We need a bearing for a wave-driven hinge on a listening buoy, where any click spoils the recording. It sits in a 13 mm hole in a 2 mm aluminium web and runs on a stainless sleeve of 9.7 mm diameter.

Datum: the web's outer face. Outside it, a 14 mm collar on the sleeve takes the end thrust; inside, a 16 mm clip keeps the sleeve from falling out. Collar and clip are 9.6 apart, and I want about 0.8 of end play each way. Radial load is up to 520 N and thrust about 25 N, rocking through 14 degrees all day, wet with seawater and never greased. It must stay in the web when the sleeve is pulled out. 192 a year.

No grease, seawater and no noise point to plastic. Acetal swells little in water, runs dry on stainless steel and keeps it off the aluminium. At 192 a year it is turned from rod and reamed.

The bore is reamed to 10 mm, 0.3 mm over the sleeve. The press in the web closes it by about 0.1 mm, so about 0.2 mm of play is left, and the sleeve still turns freely. The bush is 8 mm long, so 520 N gives 520 / (10 × 8) = 6.5 MPa, which acetal bears. Those 8 mm between collar and clip leave the 0.8 mm each way.

A flange of 18 × 2 mm seats on the web's outer face and meets the collar. The body is 13.1 mm, a light press in the hole. As a 2 mm web grips little, a barb of 13.4 mm snaps out behind it, and a long ramp leads it through. The bore's outer mouth is chamfered for the sleeve.

The model, in CadQuery:

```python
"""Pivot bush. The flange seats on z = 0; the body goes down through the web, and its ramp ends in a barb."""

import cadquery as cq

SLEEVE_D = 10
BUSH_D, BUSH_BODY, BUSH_FLANGE_D, BUSH_FLANGE_T = 13, 6, 18, 2
BUSH_PRESS, BUSH_BARB, BARB_PLAY = 0.1, 0.3, 0.3  # on the diameter; the barb stands behind the web
LEAD_IN = 0.3
RAIL_T = 2


def turned(*outline):
    """A round piece from its half section, as (radius, z)."""
    return cq.Workplane("XZ").polyline(outline).close().revolve(360, (0, 0, 0), (0, 1, 0))


bore, seat, barb = SLEEVE_D / 2, (BUSH_D + BUSH_PRESS) / 2, -RAIL_T - BARB_PLAY

result = turned(
    (bore, -BUSH_BODY),
    (seat - LEAD_IN, -BUSH_BODY),
    (seat + BUSH_BARB / 2, barb - BARB_PLAY),
    (seat + BUSH_BARB / 2, barb),
    (seat, barb),
    (seat, 0),
    (BUSH_FLANGE_D / 2, 0),
    (BUSH_FLANGE_D / 2, BUSH_FLANGE_T),
    (bore + LEAD_IN, BUSH_FLANGE_T),
    (bore, BUSH_FLANGE_T - LEAD_IN),
)
```
